A tracked chassis carries each end road wheel on an overhung screw. Design the piece that holds this screw and passes its load to a cross tube.

Take the wheel's axis as datum. The steel tube is 30 mm square with 5 mm corner radii; it runs parallel to the axis, its centre 50 mm above and 10 mm to one side, and carries the opposite wheel's piece at its other end. The shoulder screw is 20 mm in diameter. A 36 mm sleeve on it bears on your outer face, 65 mm from the wheel's middle. The shoulder reaches 14 mm inward from that face, followed by an M16 thread with washer and nut, which must clamp the stack.

A kerb puts 2,450 N upward on the wheel, at worst on its outer rim, 101.5 mm from your outer face. The belt runs 45 mm below the axis. Mud and stones are normal. Yearly need: 480.

The nut can only clamp if the plate is thicker than the 14 mm of shoulder inside it, so I take 16 mm plate. In S355, laser cut, it needs no further shaping except the eye.

The kerb load acts 73 mm from the plate's mid-plane and bends it sideways. Just above the eye's bore the plate is about 49 mm wide, so its modulus is 49 × 16² / 6 = 2,090 mm³. That gives 86 MPa, or 128 MPa with the load on the outer rim.

The tube passes through a square hole with 0.4 mm play, so it can be welded all round on both faces. About 12 mm of plate surrounds it. The eye's outside radius is 20 mm, which leaves 10 mm round the bore and stays 25 mm above the belt. Its 20 H7 bore is drilled and reamed in line with its partner after welding, because the heat would pull a finished bore out of line.

The model, in CadQuery:

```python
"""Wheel hanger. Z is the wheel's axis, from one face of the plate; X runs along the chassis and Y up. The axle tube runs through it; the eye is reamed once both are welded in."""

import math
import cadquery as cq

TAB = 16
CUT_PLAY = 0.4
EDGE = 0.5  # lead-in chamfer
CARCASS = 12
LUG_H = 14
WHEEL_D = 90
ROAD_Z = CARCASS + LUG_H + WHEEL_D / 2
WHEEL_BEARING = (20, 42, 12)
AXLE_TUBE, AXLE_TUBE_Z, HANGER_LEAN = (30, 2.5, 5), 121, 10  # width, wall and corner radius; its centre's height above the ground; its offset to one side of the wheel's axis
HANGER_WEB = 12
HANGER_R = 20

half, rise = AXLE_TUBE[0] / 2 + HANGER_WEB, AXLE_TUBE_Z - ROAD_Z
left, right = HANGER_LEAN - half, HANGER_LEAN + half
knee = (right, rise - half)
heel_angle = math.atan2(knee[1], knee[0]) - math.acos(HANGER_R / math.hypot(*knee))
heel = (HANGER_R * math.cos(heel_angle), HANGER_R * math.sin(heel_angle))
crown = (left, rise + half)
toe_angle = math.atan2(crown[1], crown[0]) + math.acos(HANGER_R / math.hypot(*crown))
toe = (HANGER_R * math.cos(toe_angle), HANGER_R * math.sin(toe_angle))

tube_hole = (
    cq.Workplane("XY", origin=(HANGER_LEAN, rise, 0))
    .rect(AXLE_TUBE[0] + CUT_PLAY, AXLE_TUBE[0] + CUT_PLAY)
    .extrude(TAB)
    .edges("|Z")
    .fillet(AXLE_TUBE[2] - 1)
)
bore = cq.Workplane("XY").circle(WHEEL_BEARING[0] / 2).extrude(TAB)

result = (
    cq.Workplane("XY")
    .moveTo(*heel)
    .lineTo(*knee)
    .lineTo(right, rise + half)
    .lineTo(*crown)
    .lineTo(*toe)
    .threePointArc((0, -HANGER_R), heel)
    .close()
    .extrude(TAB)
    .edges("|Z")
    .filter(lambda e: e.Center().y > HANGER_R)
    .fillet(HANGER_WEB)
    .cut(tube_hole)
    .cut(bore)
    .edges("%CIRCLE")
    .filter(lambda e: e.IsClosed())
    .chamfer(EDGE)
)
```
